Each prong of a robot's fork needs a cradle that keeps a tube, 100 mm across, 250 mm long and up to 7.5 kg, from rolling off under up to 5 m/s² sideways, yet lets it go when the fork is rolled over by some 30°. The prong is a flat bar 355 mm long. M5 screws stand up from its centre line at 130, 235 and 340 mm from the root and carry the cradle 25 mm above the bar. Near the root a gusset rises 30 mm to one side of that line; it is 95 mm high at the root, and from 10 mm out it slopes down to a height of 10 mm at 80 mm from the root. Two per fork make 800 a year, and hands will touch the edges.

The release angle gives the shape: two wings at 30° hold the tube until the fork has rolled that far, or against 9.81 × tan 30° = 5.7 m/s² sideways. I cut the trough from 2 mm 5052-H32, which bends well at a 2 mm inside radius, and fold up a 24 mm wing on each side of a 16 mm flat.

The tube touches the wings 25 mm from the middle, just inside their edges. Its lowest point then hangs 3.4 mm above the flat, and the 2.75 mm heads of the M5 screws stay clear of it. Over both wings the trough is 57.6 mm wide, which passes the gusset by 1.2 mm.

At 350 mm it is longer than the tube, so the robot need not place it exactly. But the tube must keep clear of the gusset: 30 mm from the middle its underside is 40 mm above the bar, and the gusset is higher than that up to 55 mm from the root. So the tube's end has to lie at least 60 mm from the root, which leaves the robot 45 mm of play along the trough. The wings also stiffen it: half the load, 70 mm rootward of the first screw, bends it with 2.6 N m, or about 11 MPa. Its edges are brushed by hand to 0.4 mm.

The part in FreeCAD (millimetres):

```python
"""Trough. x runs from its root end, which lies 5 mm from the prong's root, and z runs up from its underside."""

import math
import FreeCAD as App
import Part
from FreeCAD import Vector

EDGE_BREAK = 0.4  # on cut edges that a hand meets, where the piece is too large to be tumbled
CLEAR = {3: 3.4, 4: 4.5, 5: 5.5, 6: 6.6, 8: 9, 10: 11, 16: 18}
BAR_T = 8
PRONG_L = 355
TROUGH_L, TROUGH_T, TROUGH_FLAT, TROUGH_WING, TROUGH_ANGLE, TROUGH_BEND_R, TROUGH_LIFT = 350, 2, 16, 24, 30, 2, 25
STUD_X = (130, 235, 340)
TROUGH = Vector(PRONG_L - TROUGH_L, 0, BAR_T / 2 + TROUGH_LIFT)


def outline_of(points):
    """A polygon, with a fillet at each corner that gives a radius."""
    corners = [Vector(0, p[0], p[1]) for p in points]
    arcs, ends = [], []
    for i, p in enumerate(points):
        corner = corners[i]
        if len(p) > 2:
            u = (corners[i - 1] - corner).normalize()
            v = (corners[(i + 1) % len(corners)] - corner).normalize()
            half_angle = u.getAngle(v) / 2
            setback = p[2] / math.tan(half_angle)
            start, end = corner + u * setback, corner + v * setback
            middle = corner + (u + v).normalize() * (p[2] / math.sin(half_angle) - p[2])
            arcs.append(Part.Arc(start, middle, end).toShape())
            ends.append((start, end))
        else:
            arcs.append(None)
            ends.append((corner, corner))
    edges = []
    for i, arc in enumerate(arcs):
        if arc:
            edges.append(arc)
        edges.append(Part.LineSegment(ends[i][1], ends[(i + 1) % len(ends)][0]).toShape())
    return Part.Face(Part.Wire(edges))


def polar(r, angle):
    return Vector(0, r * math.cos(angle), r * math.sin(angle))


a = math.radians(TROUGH_ANGLE)
lip = Vector(0, TROUGH_FLAT / 2, 0) + polar(TROUGH_WING, a)
inner_lip = lip + polar(TROUGH_T, a + math.pi / 2)
half = [(TROUGH_FLAT / 2, 0, TROUGH_BEND_R + TROUGH_T), (lip.y, lip.z), (inner_lip.y, inner_lip.z), (TROUGH_FLAT / 2 - TROUGH_T * math.tan(a / 2), TROUGH_T, TROUGH_BEND_R)]
trough = outline_of(half + [(-p[0], *p[1:]) for p in half[::-1]]).extrude(Vector(TROUGH_L, 0, 0))

# the long edges of both lips, and all edges of both ends
edges = [e for e in trough.Edges
         if abs(e.CenterOfMass.y) > inner_lip.y - 0.01 or abs(e.CenterOfMass.x - TROUGH_L / 2) > 1]
trough = trough.makeFillet(EDGE_BREAK, edges)

holes = [Part.makeCylinder(CLEAR[5] / 2, TROUGH_T + 2, Vector(x - TROUGH.x, 0, -1)) for x in STUD_X]
trough = trough.cut(holes)

result = trough
Part.show(result)
```
